- Magnet body of a spring-applied brake inside a servo motor. It holds coil and springs and pulls the armature back.
- Datum: axis and the housing's seat; distances run forward, angles as seen from behind, 90° up.
- Housing: register bore 103; a bearing boss 53 across stands 9 forward; a 3 mm dowel stands 3 forward at radius 48, 218°.
- Armature: 103 outside, 44 bore, 4.8 thick, its near face at 29.2 when closed; stroke 0.2.
- Six springs, 7 across, 101 N each at 17.2 long.
- M5 screws on a 93 circle at 38°, 158° and 278°: from the front reaching 11.1 in, from the rear 6.
- Coil: 1,000 turns, about 160 mm² of section; must beat the springs at 21.6 V and 120 °C.
- Lead socket 8 × 6.5 × 6 high, on top at distance 9.
- Shaft parts inside turn within 34 mm. 20,000 a year.

Flux has to pass easily and vanish when the current stops, so the yoke is soft iron powder without carbon, pressed and sintered. Coil pocket and lead slot run along the press direction and need no milling from solid.

The pocket lies between radii 33.5 and 41.5 and is 23 deep. Behind the inner pole a 55 mm recess clears the bearing boss, which narrows the iron to 6 mm. Pulling 606 N takes about 1.3 mWb, or 1.1 T there, which the iron still carries.

Spring pockets are 17 deep, so the springs measure 17.2 with the brake closed. They sit in the outer ring between the screws, with about 1.2 mm of wall on either side.

Three M5 threads run right through the 29 mm length and serve front and rear screws alike. A 3.2 mm hole takes the dowel. The slot, 8.2 wide and 6.5 deep, sinks the socket below the rim; a 5 mm hole leads on to the coil. Rim and faces are ground for register and gap.

The part in FreeCAD (millimetres):

```python
"""Brake yoke.

Z = 0 is the face towards the armature and Z runs to the rear, so the housing's seat is at Z = 29; Y is up.
Constants that end in _Z are depths in the whole motor, where the face towards the armature lies at 110.
"""

import FreeCAD as App
import Part
from FreeCAD import Vector
from math import cos, radians, sin

LEAD_IN = 0.5
SLIP = 0.04  # play of a spigot, off the male diameter
DOWEL_SLOT = 3.2
YOKE_SEAT_Z = 139
PEG_R = 48
PEG_ANGLE = 218
PEG_Z = 136
BRAKE_D = 103
YOKE_Z = 110
YOKE_BORE, YOKE_RECESS_D, INNER_POLE_L = 40, 55, 19.5  # behind the inner pole the yoke clears the bearing boss
COIL_POCKET, COIL_POCKET_DEPTH = (33.5, 41.5), 23
LEAD_HOLE_D, LEAD_HOLE_Z, LEAD_SLOT = 5, 130, (8.2, 6.5)
BRAKE_CIRCLE_R = 46.5
BRAKE_SCREW_ANGLE = 38
SPRINGS = 6
SPRING_POCKET_D = 7.5
SPRING_POCKET_DEPTH = 17


def polar(r, angle):
    return r * cos(radians(angle)), r * sin(radians(angle))


def circle_of(r, count, start=0):
    return [polar(r, start + 360 * k / count) for k in range(count)]


def ring(r0, r1, z0, z1):
    outer = Part.makeCylinder(r1, z1 - z0, Vector(0, 0, z0))
    return outer.cut(Part.makeCylinder(r0, z1 - z0, Vector(0, 0, z0)))


PEG_AT = polar(PEG_R, PEG_ANGLE)
YOKE_L = YOKE_SEAT_Z - YOKE_Z
YOKE_D = BRAKE_D - SLIP
BRAKE_SCREWS = circle_of(BRAKE_CIRCLE_R, 3, BRAKE_SCREW_ANGLE)
SPRING_SEATS = circle_of(BRAKE_CIRCLE_R, SPRINGS, BRAKE_SCREW_ANGLE - 180 / SPRINGS)
YOKE_PEG_DEPTH = YOKE_SEAT_Z - PEG_Z + 1


def lead_slot(z0, z1):
    width, height = LEAD_SLOT[0], 2 * LEAD_SLOT[1]
    box = Part.makeBox(width, height, z1 - z0, Vector(-width / 2, YOKE_D / 2 - height / 2, z0))
    upright = [e for e in box.Edges if e.BoundBox.ZLength > (z1 - z0) / 2]
    return box.makeFillet(0.5, upright)


r, bore, recess = YOKE_D / 2, YOKE_BORE / 2, YOKE_RECESS_D / 2

yoke = Part.makeCylinder(r, YOKE_L)
rear_rim = [e for e in yoke.Edges if e.CenterOfMass.z > YOKE_L - 0.01]
yoke = yoke.makeChamfer(LEAD_IN, rear_rim)

cuts = [
    Part.makeCylinder(bore, YOKE_L),
    Part.makeCylinder(recess, YOKE_L - INNER_POLE_L, Vector(0, 0, INNER_POLE_L)),
    lead_slot(0, YOKE_L),
    ring(*COIL_POCKET, 0, COIL_POCKET_DEPTH),
]
for x, y in SPRING_SEATS:
    cuts.append(Part.makeCylinder(SPRING_POCKET_D / 2, SPRING_POCKET_DEPTH, Vector(x, y, 0)))
for x, y in BRAKE_SCREWS:
    cuts.append(Part.makeCylinder(2.5, YOKE_L, Vector(x, y, 0)))
cuts.append(Part.makeCylinder(LEAD_HOLE_D / 2, r, Vector(0, COIL_POCKET[1] - 2, LEAD_HOLE_Z - YOKE_Z), Vector(0, 1, 0)))
cuts.append(Part.makeCylinder(DOWEL_SLOT / 2, YOKE_PEG_DEPTH, Vector(*PEG_AT, YOKE_L - YOKE_PEG_DEPTH)))

for tool in cuts:
    yoke = yoke.cut(tool)

result = yoke.removeSplitter()
Part.show(result)
```
